In our robot's lift, a motor swings the rear levers, and a pair of rods passes the motion on to the front levers. Design one rod; both are the same, and we need 2,000 a year.

The rod joins two parallel pins of 15.97 mm diameter, 300 mm apart. Front and rear must rise together, so that distance matters. The rod lies flat against the outside of the levers with 0.5 mm of play, and the pin's head, or a shim and retaining ring at the pin's other end, keeps it there. The shim is chosen at assembly to suit the rod's thickness.

The levers swing 51 degrees at each lift, and the pins turn in bushes in the levers, not in the rod. Raising the load pushes the rod endwise with up to 4 kN, and a hard stop with the load raised with up to 6 kN.

The rod works in compression, so buckling comes first. A flat bar 32 mm wide and 10 mm thick has a second moment of 32 × 10³/12 = 2,667 mm⁴ the weak way. Over 300 mm between pins it buckles at about 61 kN, ten times the load. The plain stress is 6,000/320 = 19 MPa.

S355 plate, laser-cut, gives this shape directly. The faces stay as rolled, because the shim takes up the spread in thickness. The ends are round about the pins with a 16 mm radius, which leaves 8 mm of steel beside each hole.

The two 16 mm holes are reamed in one jig, since their distance decides whether front and rear rise level. They need no bushes, because the pins turn in the levers instead. Small lead-ins help the pins in at assembly. They are on one face only, which is turned outward on both rods. So the pins meet them at the first rod, and find the holes of the second by the chamfer on their own ends.

The part in build123d (millimetres):

```python
"""Tie rod."""

from collections import namedtuple
from math import asin, cos, degrees, radians, sin, sqrt, tan
from build123d import *

SIDES = (1, -1)  # left, right
UP = (0, 0, 1)
AHEAD = (1, 0, 0)
LEFT = (0, 1, 0)
PITCH = {3: 0.5, 4: 0.7, 5: 0.8, 6: 1, 8: 1.25, 10: 1.5}
CLEAR = {3: 3.4, 4: 4.5, 5: 5.5, 6: 6.6, 8: 9, 10: 11}
SUNK_HEAD = 2.24  # ISO 10642 head, in diameters
LEAD_IN, EDGE_BREAK, PRESS, RUN = 0.5, 0.3, 0.04, 0.06
LENGTH, WIDTH, DRAFT = 1200, 880, 1.5
SIDE_X = 405
CORNER_ANGLE = 39
END_R = 1500
RIM_Z = 80
TOP_Z = 243
WALL = 3
PANEL_DEPTH = 18
BUTTON_HEIGHT = 24.5
STOP_AT = 66
STOP_HOLE = 22.5
KEY_HOLE = 19.2
SHELL_SCREW_XS = (145, 320)
SHELL_SCREW_Z = 91
WELL_DEPTH = 5
PAD_Z = 40
WHEEL_R = 105
WHEEL_BOLT_R = 69
WHEEL_BOLTS = 6
RIM_WEB = 36
HUB_FLANGE_T = 10
BRACKET_T = 15
REDUCER_BOLT_R = 59
BRACKET_BOLT_X, BRACKET_BOLT_GRID, DOWEL = -107, (30, 50), 8
DOWEL_TIGHT = DOWEL - PRESS / 2  # P7: the through hole that grips an ISO 2338 m6 dowel
DOWEL_SLIP = DOWEL + RUN / 2
PIVOT_Z = 85
PLATE_T = 20
ROCKER_X = -180
SEAT_FOOT_T = 16
SEAT_BOLTS = 76
SEAT_PINS = 36
CASTER_PLATE, CASTER_BOLTS = (100, 114, 12), (74, 80)
STROKE = 60
LEVER_R = 70
LINK_LENGTH = 130
ROD_LENGTH = 165
LINK_X = 150
LINK_Y = 125
TIE_T = 10
LINK_R = 16
LINK_T = 6
PIN_D = 16
PIN_BUSH_D = 18
CRANK_R = STROKE / 2
FLANGE_BOLT_R = 40
CRANK_T = 18
DIAMOND_SHANK = (6, 9)
CRANK_FLAG_T = 8
LEVER_SWING = degrees(asin(CRANK_R / LEVER_R))
LEVER_REACH = sqrt(LEVER_R ** 2 - CRANK_R ** 2)
LEVER_XS = (LEVER_REACH - LINK_X, LEVER_REACH + LINK_X)
LIFT_ARM_ANGLE = 180 + LEVER_SWING
GUIDE_Y = 205
GUIDE_BOSS_R = 24
LUG_ACCESS = 22  # through each guide boss, for the drill, reamer and press ram of the lug behind it
FRAME_Z = 222
FRAME_T = 12
DECK_T = 15
SHEET = 3
MODULE = 3
RING_TEETH = 150
PINION_TEETH = 20
PINION_X = MODULE * (RING_TEETH + PINION_TEETH) / 2
INNER_BOLT_R = 178
OUTER_BOLT_R = 207
TURN_FACE_Z = 204
TURN_BOLTS = 60
ZERO_X = -245
ZERO_SCREW_X = -208
ZERO_T = 4
FLAG = (24, 56, 3)
SENSOR_PLATE_GRID = (52, 110)
CAMERA_TRAY_BOLT_R = 95
TRAY_T, STRAP_T = 5, 4  # tapped aluminium trays; steel rear bracket and battery plate
SIDE_POSTS = ((-316, 232), (-80, 264), (135, 350), (-395, 400))  # the first three also carry the shells
FRONT_POSTS = ((328, 243), (428, 243))  # the first also carries the shell
CONTROLLER_AT = (-385, 305)
UNIT_GRID = (102, 90)
RADIO_AT = (-180, 378)
RADIO_SCREWS = 92
CONTACTOR_AT = (372, -192)
CONTACTOR_SCREWS = 58
POWER_BOARD_AT, POWER_BOARD, IO_BOARD_AT, IO_BOARD, BOARD_MARGIN = (369, -88), (90, 130), (369, 95), (90, 170), 5
REAR_FOOT = 32
REAR_SCREW_YS = (-115, -45, 45, 115)
SOCKET_Z = 165
SOCKET_GRID = (80, 28)
REAR_STOP_Y = 176
KEY_Y = 225
ISOLATOR_Y = -105
ISOLATOR_GRID = 44
RESCUE_Y = 256
RESCUE_HOLE = 20.2
LIMIT_FOOT = 44
LIMIT_GRID = (24, 18)


def frame(origin, z_dir=UP, x_dir=None):
    """A place whose Z points along z_dir."""
    return Plane(origin, x_dir=x_dir, z_dir=z_dir).location


def upright(x, y, z, angle=0):
    """The place of a plate that stands along the robot, turned up by angle."""
    return Pos(x, y, z) * Rot(90, 0, 0) * Rot(0, 0, angle)


def grid(dx, dy, z=0, nx=2, ny=2):
    return [Pos(dx * (i - (nx - 1) / 2), dy * (j - (ny - 1) / 2), z) for i in range(nx) for j in range(ny)]


def ring(r, count, z=0, start=0):
    return [Rot(0, 0, start + 360 * k / count) * Pos(r, 0, z) for k in range(count)]


def on(outer, inner):
    """Every inner place, carried by every outer one."""
    outer, inner = ([p] if isinstance(p, Location) else p for p in (outer, inner))
    return [a * b for a in outer for b in inner]


def raised(places, z):
    return on(places, Pos(0, 0, z))


def lean(z):
    """How far the drafted wall stands in at height z."""
    return (z - RIM_Z) * tan(radians(DRAFT))


def on_side(x, side, z):
    return frame((x, side * (WIDTH / 2 - lean(z)), z), (0, side, tan(radians(DRAFT))), (-side, 0, 0))


def on_corner(end, side, along, z, draft=DRAFT):
    """A place on a slanted corner: Z outward, Y up."""
    s, c = sin(radians(CORNER_ANGLE)), cos(radians(CORNER_ANGLE))
    origin = (end * (SIDE_X + along * c), side * (WIDTH / 2 - along * s), z)
    return frame(origin, (end * s, side * c, tan(radians(draft))), (-side * c, end * s, 0))


def on_end(end, y, z, inset, draft=DRAFT):
    """A place on a bowed end: Z outward, Y up."""
    r = END_R - inset
    x = sqrt(r * r - y * y)
    return frame((end * (LENGTH / 2 - END_R + x), y, z), (end * x, y, r * tan(radians(draft))), (-y, end * x, 0))


FLIP = Rot(180, 0, 0)
LIFT_ARMS = [upright(x, s * LINK_Y, PIVOT_Z, LIFT_ARM_ANGLE) for x in LEVER_XS for s in SIDES]
LINKS = on(LIFT_ARMS, Pos(LEVER_R, 0, 0) * Rot(0, 0, 90 - LIFT_ARM_ANGLE))
LUGS = on(LINKS, Pos(LINK_LENGTH, 0, 0))
KEY_SWITCH, RESCUE_SOCKET = (on_end(-1, y, SOCKET_Z, lean(SOCKET_Z)) for y in (KEY_Y, RESCUE_Y))
PANEL = on_corner(1, -1, 0, RIM_Z)
STOP_BUTTONS = [PANEL * Pos(STOP_AT, BUTTON_HEIGHT, -PANEL_DEPTH), on_end(-1, REAR_STOP_Y, SOCKET_Z, lean(SOCKET_Z))]


def mirrored(points, z):
    return [Pos(x, s * y, z) for x, y in points for s in SIDES]


def board_holes(size):
    return grid(size[0] - 2 * BOARD_MARGIN, size[1] / 2 - BOARD_MARGIN, ny=3)


SEAT_SCREWS = [frame((s * SEAT_BOLTS / 2, PAD_Z - PIVOT_Z, 0), LEFT) for s in SIDES]
SEAT_DOWELS = [frame((s * SEAT_PINS / 2, PAD_Z - PIVOT_Z, 0), LEFT) for s in SIDES]
FLANGE_DOWEL = Pos(-FLANGE_BOLT_R, 0)
BRACKET_BOLTS = on(Pos(BRACKET_BOLT_X, 0), grid(*BRACKET_BOLT_GRID))
BRACKET_DOWELS = on(Pos(BRACKET_BOLT_X, 0), grid(BRACKET_BOLT_GRID[0], 0, ny=1))
REDUCER_BOLTS = ring(REDUCER_BOLT_R, 8, start=22.5)
INNER_BOLTS, RING_DOWELS, COVER_SCREWS = ring(INNER_BOLT_R, 8, start=22.5), ring(INNER_BOLT_R, 2, start=55), ring(INNER_BOLT_R, 4, start=45)
DECK_BOLTS = ring(OUTER_BOLT_R, 16, start=11.25)
TURN_SCREWS = on(Pos(PINION_X, 0, FRAME_Z), grid(TURN_BOLTS, TURN_BOLTS))
ZERO_SCREWS = on(Pos(ZERO_SCREW_X, 0), grid(0, 22, nx=1))
FLAG_SCREWS = grid(0, 40, nx=1)
LIMIT_SCREWS = on(frame((0, 0, LIMIT_FOOT - LIMIT_GRID[1]), LEFT, AHEAD), grid(*LIMIT_GRID))
REAR_SCREWS = [frame((y, 0, REAR_FOOT - 10), LEFT) for y in REAR_SCREW_YS]
ISOLATOR_SCREWS = grid(ISOLATOR_GRID, ISOLATOR_GRID)
BOARD_SCREWS = on(Pos(*POWER_BOARD_AT), board_holes(POWER_BOARD)) + on(Pos(*IO_BOARD_AT), board_holes(IO_BOARD))
TOP_SCREWS = mirrored(SIDE_POSTS[:3] + FRONT_POSTS[:1], TOP_Z - WELL_DEPTH)
SIDE_SCREWS = [on_side(e * x, s, SHELL_SCREW_Z) for e in (-1, 1) for x in SHELL_SCREW_XS for s in SIDES]
LUG_FACES = [frame(p.position, (0, p.position.Y, 0)) * Pos(0, 0, PLATE_T / 2) for p in LUGS]
Holes = namedtuple("Holes", "places d depth kind sink", defaults=("drill", 0))


def sunk(places, m, depth):
    return Holes(places, CLEAR[m], depth, sink=round(SUNK_HEAD * m, 2))


def reamed(places, d, depth):
    return Holes(places, d, depth, "ream", d + 2 * LEAD_IN)


WHEEL_ON_ROCKER = Pos(-ROCKER_X, WHEEL_R - PIVOT_Z, PLATE_T / 2)
HOLES = {
    "rocker": [Holes(on(WHEEL_ON_ROCKER, BRACKET_BOLTS), CLEAR[10], PLATE_T), reamed(on(WHEEL_ON_ROCKER, BRACKET_DOWELS), DOWEL_TIGHT, PLATE_T)],
    "drive_bracket": [Holes(raised(REDUCER_BOLTS, BRACKET_T), CLEAR[8], BRACKET_T), Holes(raised(BRACKET_BOLTS, BRACKET_T), 10, BRACKET_T + 3, "tap"),
                      reamed(on(BRACKET_DOWELS, FLIP), DOWEL, BRACKET_T)],
    "bearing_seat": [Holes(on(SEAT_SCREWS, FLIP), CLEAR[10], SEAT_FOOT_T), reamed(on(SEAT_DOWELS, FLIP), DOWEL_SLIP, 14)],
    "caster_plate": [Holes(grid(*CASTER_BOLTS, CASTER_PLATE[2]), 8, CASTER_PLATE[2] + 3, "tap")],
    "wheel_hub": [Holes(ring(WHEEL_BOLT_R, WHEEL_BOLTS, RIM_WEB), 6, HUB_FLANGE_T + 2, "tap")],
    "lever": [reamed([Pos(LEVER_R, 0, PLATE_T / 2)], PIN_BUSH_D, PLATE_T)],
    "lift_link": [reamed([Pos(x, 0, LINK_T / 2) for x in (0, LINK_LENGTH)], PIN_D, LINK_T)],
    "tie_rod": [reamed([Pos(x, 0, TIE_T / 2) for x in (0, 2 * LINK_X)], PIN_D, TIE_T)],
    "rod": [reamed([Pos(ROD_LENGTH, 0, -PLATE_T / 2) * FLIP], PIN_BUSH_D, PLATE_T)],
    "crank": [Holes([FLANGE_DOWEL * FLIP], DIAMOND_SHANK[0], CRANK_T, "ream", DIAMOND_SHANK[0] + 2 * EDGE_BREAK)],
    "crank_flag": [sunk([Pos(0, 0, CRANK_FLAG_T)], 8, CRANK_FLAG_T)],
    "lift_frame": [Holes(raised(INNER_BOLTS, FRAME_Z), 8, FRAME_T + 3, "tap"), reamed(raised(RING_DOWELS[0], FRAME_Z), DOWEL_SLIP, FRAME_T),
                   sunk(TURN_SCREWS, 6, FRAME_Z - TURN_FACE_Z), Holes(raised(ZERO_SCREWS, FRAME_Z), 5, FRAME_T + 2, "tap"),
                   Holes(raised(LUG_FACES, GUIDE_Y + GUIDE_BOSS_R - LINK_Y - PLATE_T / 2), LUG_ACCESS, 2 * GUIDE_BOSS_R), reamed(LUG_FACES, PIN_BUSH_D, PLATE_T)],
    "deck": [sunk(raised(DECK_BOLTS, DECK_T), 10, DECK_T), Holes(on(Pos(ZERO_X, 0, DECK_T), FLAG_SCREWS), 4, DECK_T + 2, "tap")],
    "camera_cover": [sunk(raised(COVER_SCREWS + ring(CAMERA_TRAY_BOLT_R, 2), SHEET), 4, SHEET)],
    "camera_tray": [Holes(ring(CAMERA_TRAY_BOLT_R, 2, TRAY_T) + grid(*SENSOR_PLATE_GRID, TRAY_T), 4, TRAY_T + 2, "tap")],
    "zero_flag": [sunk(on(FLAG_SCREWS, FLIP), 4, FLAG[2])],
    "zero_bracket": [sunk(raised(ZERO_SCREWS, ZERO_T), 5, ZERO_T)],
    "side_tray": [Holes(on(Pos(*CONTROLLER_AT, TRAY_T / 2), grid(*UNIT_GRID)) + on(Pos(*RADIO_AT, TRAY_T / 2), grid(RADIO_SCREWS, 0, ny=1)), 4, TRAY_T + 2, "tap")],
    "front_tray": [Holes(raised(BOARD_SCREWS, TRAY_T), 3, TRAY_T + 1, "tap"), Holes(on(Pos(*CONTACTOR_AT, TRAY_T), grid(CONTACTOR_SCREWS, 0, ny=1)), 4, TRAY_T + 2, "tap")],
    "rear_bracket": [Holes(on(Pos(0, SOCKET_Z - PAD_Z) * FLIP, grid(*SOCKET_GRID) + on(Pos(ISOLATOR_Y, 0), ISOLATOR_SCREWS)), 4, STRAP_T + 2, "tap")],
    "rear_shell": [Holes(SIDE_SCREWS[:4] + TOP_SCREWS[:4], 6, WALL + 1), Holes(STOP_BUTTONS[1:], STOP_HOLE, WALL + 1),
                   Holes([KEY_SWITCH], KEY_HOLE, WALL + 1), Holes([RESCUE_SOCKET], RESCUE_HOLE, WALL + 1)],
    "front_shell": [Holes(SIDE_SCREWS[4:] + TOP_SCREWS[4:], 6, WALL + 1)],
}


def half_section(points):
    """A turned piece's half section, from (radius, z) corners."""
    with BuildSketch(Plane.XZ) as section:
        with BuildLine():
            Polyline(*points, close=True)
        make_face()
    return section.sketch


def hole_tool(row):
    r, mouth = row.d / 2, max(row.sink, row.d) / 2
    points = [(0, 0.5), (mouth, 0.5), *([(mouth, 0), (r, r - mouth)] if row.sink else []), (r, -row.depth)]
    end = row.depth
    if row.kind == "tap":
        r, end = r - PITCH[row.d] / 2, row.depth + 2 * PITCH[row.d]
        points += [(r, -row.depth), (r, -end)]
    with BuildPart() as tool:
        revolve(half_section([*points, (0, -end - 0.6 * r)]), Axis.Z)
    return tool.part


def drill(rows):
    """Cuts rows of holes in the part that is being built."""
    add([copy for row in rows for copy in each(hole_tool(row), row.places)], mode=Mode.SUBTRACT)


def each(shape, places):
    return [place * shape for place in places]


def arm_outline(length, r0, r1):
    """Two eyes joined by their tangents."""
    s = (r0 - r1) / length
    c = sqrt(1 - s * s)
    with BuildSketch() as outline:
        with BuildLine():
            ThreePointArc((r0 * s, r0 * c), (-r0, 0), (r0 * s, -r0 * c))
            ThreePointArc((length + r1 * s, -r1 * c), (length + r1, 0), (length + r1 * s, r1 * c))
            for k in SIDES:
                Line((r0 * s, k * r0 * c), (length + r1 * s, k * r1 * c))
        make_face()
    return outline.sketch


HOLES["limit_bracket"] = [Holes(on(LIMIT_SCREWS, FLIP), CLEAR[5], SHEET)]
HOLES["rear_bracket"] += [Holes(on(REAR_SCREWS, FLIP), CLEAR[5], STRAP_T)]
length = 2 * LINK_X
thickness = TIE_T
holes = HOLES["tie_rod"]

with BuildPart() as link:
    extrude(arm_outline(length, LINK_R, LINK_R), thickness / 2, both=True)
    drill(holes)

result = link.part
```
